This flat piece ties a 108 g camera quadcopter together. Sizes in mm from its centre, y aft.

Four motors hang below it at (±30.75,±30.75), each on three M1.4 screws on a 6.6 circle, one of them on the outward diagonal. Each motor's 1.5 shaft ends level with the plate's underside and must turn free. The hull underneath takes M2 screws at (±27,0), (0,-36.5) and (±7.9,41). Pins 1.45 thick and 0.9 long enter at (±25.1,2.3), from the hull below and from the battery dock above. Canopy screws of 1.7 pass at (±7.2,-29). Rubber camera mounts with 3 mm necks sit at (±12.1,-53.6) and (±6.2,-35.3).

A 17.4 x 12.3 circuit board, the contact board, must pass up edgewise ahead of the centre; its two 2 mm leads and the camera's 1.1 mm lead then stay in that opening, near (0,-31). The flight board's USB socket, 8.9 x 3.2, stands up through the plate at (0,13.2) to 0.1 above it, where a plug with a 12.35 x 6.5 body goes on; that board's boot button, at y 7.9, must be in reach from above. The front half of the receiver below, at (0,39.6), should stay in sight.

Allow a 20 N knock on any motor. We need 12,000 a year, light and cheap.

The knock on a motor sets the section. I take 7075-T6 sheet, 2 mm thick. The diagonal strut to each motor is 4.2 mm wide at its narrowest, 26 mm from the motor. Carrying 20 N alone it sees 20 x 26 / 2.8 = 190 MPa, against a yield near 500.

At 12,000 a year a blanking die pays, so the outline and all openings are flat cuts with rounded inner corners. The motor screw holes and the pin holes come within 1.5 mm of an edge or of the next hole, too close to punch cleanly in 2 mm sheet, so they are drilled in a jig.

Triangular windows lighten the struts. Three windows on the centreline let the circuit board and the USB socket through and leave the front half of the receiver in sight. Two round ears carry the front camera mounts.

The pins from both sides share a hole: 2 x 0.9 = 1.8 mm fits in the thickness. One hole is 1.6 and the other 1.8, so that moulding shrinkage doesn't jam them.

The part in CadQuery (millimetres):

```python
"""Main plate."""

import math
import cadquery as cq

ARM = 30.75  # motor axis from the middle, along x and along y
PLATE_Z, PLATE_T = 21, 2
MOTORS = {"front left": (1, -1), "rear left": (1, 1), "rear right": (-1, 1), "front right": (-1, -1)}
WING_POST, FRONT_POST, REAR_POST = 27, -36.5, 30.5
POSTS = [(WING_POST, 0), (-WING_POST, 0), (0, FRONT_POST), (0, REAR_POST)]
TAIL_SCREW = (7.9, 41)
KEEL_SCREWS = [POSTS[2], *((side * TAIL_SCREW[0], TAIL_SCREW[1]) for side in (1, -1))]
PLATE_POSTS = [*POSTS[:2], *KEEL_SCREWS]  # the hull's posts that the plate is screwed to; it has no hole at REAR_POST
FRONT_DAMPER, REAR_DAMPER = (12.1, -53.6), (6.2, -35.3)
DAMPERS = [(side * x, y) for x, y in (FRONT_DAMPER, REAR_DAMPER) for side in (1, -1)]
M2_CLEAR = 2.2
PIN = (25.1, 2.3)
PIN_HOLES = (1.6, 1.8)
PINS = [(side * PIN[0], PIN[1]) for side in (1, -1)]
MOTOR_PCD = 6.6
MOTOR_CLEAR = 1.6
PAD = [(-3.3, -3.6), (-1.2, -4.7), (2.8, -4.3), (4.3, -2.8), (4.7, 1.4), (1.7, 5), (-1.6, 4.3)]  # about the front left motor
WING_EDGE = [(13.6, 9.9), (14.2, 8.4), (22, 4.7), (30.3, 3.3)]
FORK_X, FORK_Y, EAR_R = 8.4, -39.6, 3.2
STRUT_ROOT, PLATE_TAIL = (11.6, -43), (9.8, 43.8)
STRUT_WINDOW = [(11.3, 39.6), (26.2, 30.4), (11.3, 13.6)]
PLATE_WINDOWS = [[(3.6, -32.5), (3.6, -24.5), (7.6, -24.5), (7.6, -2), (-7.6, -2), (-7.6, -24.5), (-3.6, -24.5), (-3.6, -32.5)],  # the contact board passes on its leads
                 [(7.6, 2), (7.6, 24), (-7.6, 24), (-7.6, 2)],  # over the flight board's USB socket and boot button
                 [(7.6, 27.5), (7.6, 36.5), (4.2, 40.5), (-4.2, 40.5), (-7.6, 36.5), (-7.6, 27.5)]]  # over the receiver
WING_WINDOW, WINDOW_R = [(11.6, 5.6), (21.4, 1.6), (21.4, -1.6), (11.6, -5.6)], 1.5  # under the dock's wing
INSIDE_R = 0.8  # the corners of punch and die
PILLAR = (7.2, -29)
PILLARS = [(side * PILLAR[0], PILLAR[1]) for side in (1, -1)]
DAMPER_NECK = 3


def both(half):
    """A whole outline from its half on +x."""
    return [*half, *((-x, y) for x, y in reversed(half) if x)]


def plate_half():
    pad = [(ARM + x, -ARM + y) for x, y in PAD]
    front = [*pad, *((x, -y) for x, y in WING_EDGE)]
    return [(FORK_X, FORK_Y), (FORK_X, FRONT_DAMPER[1] + 3), (FRONT_DAMPER[0] - 2, FRONT_DAMPER[1]), (STRUT_ROOT[0], FRONT_DAMPER[1]), STRUT_ROOT, *front, *((x, -y) for x, y in reversed(front)), PLATE_TAIL]


def motor_place(sx, sy):
    """A motor's mounting face, at its height in the aircraft; the plate itself is drawn from z = 0 up. Its x points out along the diagonal."""
    return cq.Location((sx * ARM, sy * ARM, PLATE_Z), (0, 0, math.degrees(math.atan2(sy, sx))))


def plate_holes():
    """Each diameter of the plate's holes with its places, the motor screws first."""
    turns = [cq.Location((0, 0, 0), (0, 0, 120 * k)) for k in range(3)]
    screws = [(motor_place(*m) * turn * cq.Location((MOTOR_PCD / 2, 0, 0))).toTuple()[0] for m in MOTORS.values() for turn in turns]
    holes = {MOTOR_CLEAR: [(x, y) for x, y, _ in screws], M2_CLEAR: [*PLATE_POSTS, *PILLARS, *((sx * ARM, sy * ARM) for sx, sy in MOTORS.values())], DAMPER_NECK: DAMPERS}
    return [*holes.items(), *((d, [place]) for d, place in zip(PIN_HOLES, PINS))]


def window(points, radius):
    """A cutter for a window with rounded corners."""
    return cq.Workplane("XY").polyline(points).close().extrude(PLATE_T).edges("|Z").fillet(radius)


def make_plate():
    ears = cq.Workplane("XY").pushPoints(DAMPERS[:2]).circle(EAR_R).extrude(PLATE_T)
    plate = (
        cq.Workplane("XY")
        .polyline(both(plate_half()))
        .close()
        .extrude(PLATE_T)
        .union(ears)
        .edges("|Z")
        .filter(lambda e: e.Center().y > FRONT_DAMPER[1] + 0.1)
        .fillet(INSIDE_R)
    )
    for sx, sy in MOTORS.values():
        plate = plate.cut(window([(sx * x, sy * y) for x, y in STRUT_WINDOW], INSIDE_R))
    for points in (*PLATE_WINDOWS, WING_WINDOW, [(-x, y) for x, y in WING_WINDOW]):
        plate = plate.cut(window(points, WINDOW_R))
    for d, places in plate_holes():
        plate = plate.cut(cq.Workplane("XY").pushPoints(places).circle(d / 2).extrude(PLATE_T))
    return plate


result = make_plate()
```
